Two bush housings ride on parallel 12 mm rods, one 110 mm above the other, and carry a fraction collector's arm; a plate on each end ties them together, keeps the 21 mm bushes in their bores and meets a rubber buffer 24 mm above the lower rod. With y rearward and z up from the lower rod's axis, the lower housing has M3 threads at (-16, 54.5) and (14, 29) and 3 mm dowels at (14, 55) and (15, -9), and the upper one has threads at (-10, 100) and (10, 120) and a dowel at (10, 100); a sensor flag needs M3 threads at (14, 77) and (6.5, 77). The arm's load puts 56 N fore and aft on each plate at the upper rod, its root should be screened from drips forward to y -21 between z 50 and 97, a fixed edge lies at y -27, and 600 plates are needed a year.

The load lies in the plate's own plane, so a thin flat sheet is stiff enough. I laser-cut it from 1.5 mm steel DC01. Taking the lower housing's upper dowel as the root, 56 N acts 55 mm above it: 3.1 N m. On a section 40 mm wide, less the dowel's and a screw's hole, that is about 11 N/mm².

Holes of 15 mm pass the rods with 1.5 mm to spare all round, and still cover 3 mm of the bushes' rims.

Three tight dowel holes would demand exact distances between two housings. So one hole is reamed for the dowel at (14, 55) and places the plate. The other two are upright slots, 3.1 mm wide with 1 mm between end centres. They fix the arm's tilt but let the upper housing find its rod's height before the screws are tightened.

The front edge steps forward to y -21 to screen the arm's root, 6 mm clear of the fixed edge. Two 4.2 mm holes take pressed-in nuts for the flag.

The plate catches drips, and DC01 that is only blackened rusts under them. So it gets 8 µm of passivated zinc, put on after the holes are made and before the nuts are pressed in. That takes 0.016 mm off the reamed hole: 3.03 mm would keep only 0.014 mm of its 0.03 mm play, and a dowel may be 0.008 mm oversize. So I have the hole reamed to 3.05 mm, and the zinc brings it down to the model's 3.03 mm.

The part in CadQuery (millimetres):

```python
"""Retainer. Ties the head to the carriage, closes the bushes' seats, meets the buffer, and shields the arm's root.

The head is the upper bush housing, the carriage the lower one. The lower rod's axis, from which the brief measures, lies here at y 36, z 76.
"""

import cadquery as cq

CLEAR = {3: 3.4, 4: 4.5}
CLINCH_HOLE = 4.2  # M3 self-clinching nuts and standoffs
DOWEL_D = 3
DOWEL_PLAY = 0.03  # left after the zinc, 0.008 thick: the hole is reamed to 3.05 before it
FLAG_T = 1
FLAG_BLADE_H = 8
FLAG_SCREWS = [(7.5, 10.5), (7.5, 18)]
ROD_Y = 36
ROD_Z = (76, 186)
ROD_MID = sum(ROD_Z) / 2
HEAD_W = 28
CARRIAGE_FRONT = 15
CARRIAGE_BOSS = ROD_Y - HEAD_W / 2
CARRIAGE_BACK = 55
CARRIAGE_LOW = 63
CARRIAGE_NOSE = 126
CARRIAGE_R = (10, 8)
RETAINER_T, RETAINER_SHIELD, RETAINER_HOLE, RETAINER_SLOT = 1.5, (111, 173, 180), 15, (1, 3.1)
RETAINER_SCREWS = [(20, 130.5), (50, 105)]
RETAINER_DOWELS = [(50, 131), (51, 67)]
HEAD_SCREWS, HEAD_DOWEL = [(ROD_Y + c, ROD_Z[1] + c) for c in (-10, 10)], (ROD_Y + 10, ROD_Z[1] - 10)
POST_W = 25
X_HOME = (7, 15)  # the flag's sensor: the second value is its height above the middle between the rods; the first is not used here
X_FLAG = (ROD_Y + POST_W / 2 + 4 + FLAG_BLADE_H, ROD_MID + X_HOME[1] - FLAG_T / 2)  # y, z of the blade's rear edge
X_FLAG_SCREWS = [(X_FLAG[0] - v, X_FLAG[1] + u) for u, v in FLAG_SCREWS]


(low, high, neck), top = RETAINER_SHIELD, ROD_Z[1] + HEAD_W / 2
corner = cq.selectors.NearestToPointSelector((RETAINER_T / 2, CARRIAGE_BOSS, CARRIAGE_LOW))
plate = (
    cq.Workplane("YZ")
    .polyline([(CARRIAGE_BOSS, CARRIAGE_LOW), (CARRIAGE_BACK, CARRIAGE_LOW), (CARRIAGE_BACK, top), (CARRIAGE_BOSS, top), (CARRIAGE_BOSS, neck),
               (CARRIAGE_FRONT, high), (CARRIAGE_FRONT, CARRIAGE_NOSE), (CARRIAGE_BOSS, low)])
    .close()
    .extrude(RETAINER_T)
    .edges(cq.selectors.ParallelDirSelector(cq.Vector(1, 0, 0)) - corner)
    .fillet(2)
    .edges(corner)
    .fillet(CARRIAGE_R[1])
)
holes = (
    cq.Workplane("YZ")
    .pushPoints([(ROD_Y, z) for z in ROD_Z])
    .circle(RETAINER_HOLE / 2)
    .pushPoints(RETAINER_SCREWS + HEAD_SCREWS)
    .circle(CLEAR[3] / 2)
    .pushPoints([RETAINER_DOWELS[0]])  # the one reamed hole locates the plate
    .circle((DOWEL_D + DOWEL_PLAY) / 2)
    .pushPoints([RETAINER_DOWELS[1], HEAD_DOWEL])  # two slots set the arm's pitch, and the upper one lets the head find its rod's height
    .slot2D(sum(RETAINER_SLOT), RETAINER_SLOT[1], 90)
    .pushPoints(X_FLAG_SCREWS)
    .circle(CLINCH_HOLE / 2)
    .extrude(RETAINER_T)
)

result = plate.cut(holes)
```
